The driven gear of a solar rover sits on an axle 17.5 mm above the ground, must clear things 4 mm high, and turns six times slower than an 8-tooth pinion of module 0.5 and 20° pressure angle. That pinion is 5.36 mm over its tips and 3.06 mm at its roots, with its profile shifted outward by 0.4 module; the centres are between 13.97 and 14.1 mm apart. The steel axle offers a seat 2.3 mm in diameter and 5.5 mm long beside a stop that is 3 mm from the tooth plane, but the gear first has to pass a knurl of 2.18 mm; on the side away from the stop, a bearing begins 4.75 mm from the tooth plane. Torque reaches 2.9 mN m, there is no lubricant, and 50,000 are needed a year.

Forty-eight teeth give the ratio. Shifting the profile inward by 0.4 module answers the pinion's shift, and keeps the tip radius at 12.28 mm, so 5.2 mm remains to the ground.

The teeth are thinned by 0.18 mm for backlash, because the centres close up to 13.97 mm under the rover's weight. At that distance the tips still clear the pinion's roots by 13.97 − 12.28 − 1.53 = 0.16 mm.

The bore is 2.27 mm. It slides over the 2.18 mm knurl and is 0.03 mm tight on the 2.3 mm seat. The hub, 6 mm across and 6 mm long, uses the whole seat to stand square, meets the stop, and ends 1.75 mm before the bearing.

The rim is 3 mm wide on a 1.2 mm web, which saves material. The shape is the same on both sides of the web's middle, where the mould parts. Acetal suits dry running, and moulding suits the volume.

The model, in CadQuery:

```python
"""Axle gear."""

import math
import cadquery as cq

LEAD_IN = 0.3
DRAFT = 1.0
MODULE = 0.5
PRESSURE_ANGLE = 20
GEAR_TEETH = 48
SHIFT, BACKLASH, ROOT_ROUND = 0.4, 0.18, 0.12  # the backlash comes off the gear's teeth
GEAR_ROOT = 11.1
GEAR_TIP = 12.28
GEAR_W = 3.0
GEAR_WEB, GEAR_RIM_R, GEAR_HUB_D, GEAR_HUB_L = 1.2, 9.8, 6.0, 6.0
GEAR_BORE = 2.27
TAPER = math.tan(math.radians(DRAFT))


def polar(radius, angle):
    return radius * math.cos(math.radians(angle)), radius * math.sin(math.radians(angle))


def teeth(count, shift, root, tip, backlash=0):
    """An involute spur gear's outline, with a tooth on +x."""
    pitch, alpha = MODULE * count / 2, math.radians(PRESSURE_ANGLE)
    base = pitch * math.cos(alpha)
    thickness = MODULE * (math.pi / 2 + 2 * shift * math.tan(alpha)) - backlash

    def flank(radius, side):
        roll = math.acos(min(base / radius, 1))
        half_tooth = math.degrees(thickness / (2 * pitch) + math.tan(alpha) - alpha - math.tan(roll) + roll)
        return polar(radius, side * (180 / count - half_tooth))

    radii = [root + ROOT_ROUND, *(base + (tip - base) * share for share in (0.1, 0.5, 1.05))]
    lower, upper = ([flank(r, side) for r in radii] for side in (-1, 1))
    gap = (
        cq.Workplane("XY")
        .spline(upper)
        .lineTo(tip + MODULE, 0)
        .lineTo(*lower[-1])
        .spline(lower[::-1])
        .threePointArc((root, 0), upper[0])
        .wire()
        .val()
    )
    return (
        cq.Sketch()
        .circle(tip)
        .parray(0, 180 / count, 360, count)
        .face(gap, mode="s")
        .reset()
    )


bore, hub, end, web, face = GEAR_BORE / 2, GEAR_HUB_D / 2, GEAR_HUB_L / 2, GEAR_WEB / 2, GEAR_W / 2
side = [
    (bore, end - LEAD_IN),
    (bore + LEAD_IN, end),
    (hub - TAPER * end, end),
    (hub, web),
    (GEAR_RIM_R, web),
    (GEAR_RIM_R + TAPER * face, face),
    (GEAR_RIM_R + 1, face),
]

toothed_ring = (
    cq.Workplane("XY")
    .placeSketch(teeth(GEAR_TEETH, -SHIFT, GEAR_ROOT, GEAR_TIP, BACKLASH).circle(GEAR_RIM_R + 0.5, mode="s"))
    .extrude(face, both=True)
)

gear = (
    cq.Workplane("XZ")
    .polyline(side + [(x, -z) for x, z in side[::-1]])
    .close()
    .revolve(360, (0, 0), (0, 1))
    .edges("%CIRCLE")
    .filter(lambda e: abs(abs(e.Center().z) - web) < 1e-4)
    .fillet(0.5)
    .union(toothed_ring)
)

result = gear
```
